This adapter carries the elbow motor of a robot arm and lets motor and reducer cam be lifted out together, while the reducer stays put. Heights count from the top of the forearm plate. There the plate has a socket of 63 mm, 7 mm deep, and below it a 44 mm bore concentric with the reducer. Four M3 threads in the socket's floor lie on a 54 mm circle, at 22.5° either side of the plate's cross axis.

The motor stands on top with its face at zero: 40 mm square, in line with the plate, a 30 mm pilot 2.5 mm long, four M4 screws at its corners on a 46 mm circle, peak torque 1.44 N m. Grease and air must not pass round the motor or the adapter. 500 are made a year.

The cam must run true in the reducer, so concentricity matters more than the small torque. A spigot of 43.97 mm, 1.8 mm long, centres the piece in the 44 mm bore, and a 30 mm bore centres the motor. Both are turned in one chucking, from aluminium 6061.

The 62.85 mm rim only fills the socket; it has 0.15 mm of play so that it does not fight the spigot. An O-ring groove in this rim and a recess of 34 × 1.2 mm under the motor close the joints round adapter and motor. All eight screws pass between these two rings, though, and the M4 threads cut 1 mm into the spigot's side and so open into the 44 mm bore. Medium thread locker must therefore seal all eight threads and the seats of the M3 heads, each time they are fitted.

The motor's M4 threads run through the 7 mm body. The flange's own M3 heads are sunk 3 mm, and their pockets lie just outside the square motor, with 1.8 mm to spare. A long key thus reaches them with the motor in place, and all lifts out as one.

The part in CadQuery (millimetres):

```python
"""J2 motor flange."""

import math
import cadquery as cq


def ring_of(pcd, turns):
    return [(pcd / 2 * math.cos(math.radians(a)), pcd / 2 * math.sin(math.radians(a))) for a in turns]


FIT = 0.03
CLEAR = {3: 3.4}
POCKET_D = {3: 6.2}
GROOVE_W = 2.1
GROOVE_DEEP = 1.2
GEAR17_INNER_PCD = 54
MOTOR_PILOT, MOTOR_PCD, MOTOR_SCREW = 30, 46, 4
MOTOR_TURNS = (45, 135, 225, 315)

CAP_PLAY = 0.15
GEAR_PASS, J2_FLANGE_D, J2_FLANGE_H, J2_FLANGE_GROOVE, J2_POCKET = 44, 63, 7, -5.6, 3  # the plate's 44 mm bore lets the cam pass and centres this flange
J2_FLANGE_BOLTS = ring_of(GEAR17_INNER_PCD, (67.5, 112.5, 247.5, 292.5))
J2_FLANGE_START = -J2_FLANGE_H - 1.8
EDGE = 0.3

spigot_r = (GEAR_PASS - FIT) / 2
flange_r = (J2_FLANGE_D - CAP_PLAY) / 2
groove_r = J2_FLANGE_D / 2 - GROOVE_DEEP
pilot_r = MOTOR_PILOT / 2
recess_r = pilot_r + 2

# The half section as (radius, height): up the outside, down the inside. Edges are chamfered, but for those of the groove.
half_section = [
    (spigot_r - EDGE, J2_FLANGE_START),
    (spigot_r, J2_FLANGE_START + EDGE),
    (spigot_r, -J2_FLANGE_H),
    (flange_r - EDGE, -J2_FLANGE_H),
    (flange_r, -J2_FLANGE_H + EDGE),
    (flange_r, J2_FLANGE_GROOVE),
    (groove_r, J2_FLANGE_GROOVE),
    (groove_r, J2_FLANGE_GROOVE + GROOVE_W),
    (flange_r, J2_FLANGE_GROOVE + GROOVE_W),
    (flange_r, -EDGE),
    (flange_r - EDGE, 0),
    (recess_r + EDGE, 0),
    (recess_r, -EDGE),
    (recess_r, -GROOVE_DEEP),
    (pilot_r + EDGE, -GROOVE_DEEP),
    (pilot_r, -GROOVE_DEEP - EDGE),
    (pilot_r, J2_FLANGE_START + EDGE),
    (pilot_r + EDGE, J2_FLANGE_START),
]

flange = (
    cq.Workplane("XZ")
    .polyline(half_section)
    .close()
    .revolve(360, (0, 0, 0), (0, 1, 0))
    .faces(">Z")
    .workplane(origin=(0, 0, 0))
    .pushPoints(J2_FLANGE_BOLTS)
    .cboreHole(CLEAR[3], POCKET_D[3], J2_POCKET)
    .faces(">Z")
    .workplane(origin=(0, 0, 0))
    .pushPoints(ring_of(MOTOR_PCD, MOTOR_TURNS))
    .hole(MOTOR_SCREW)
)

result = flange
```
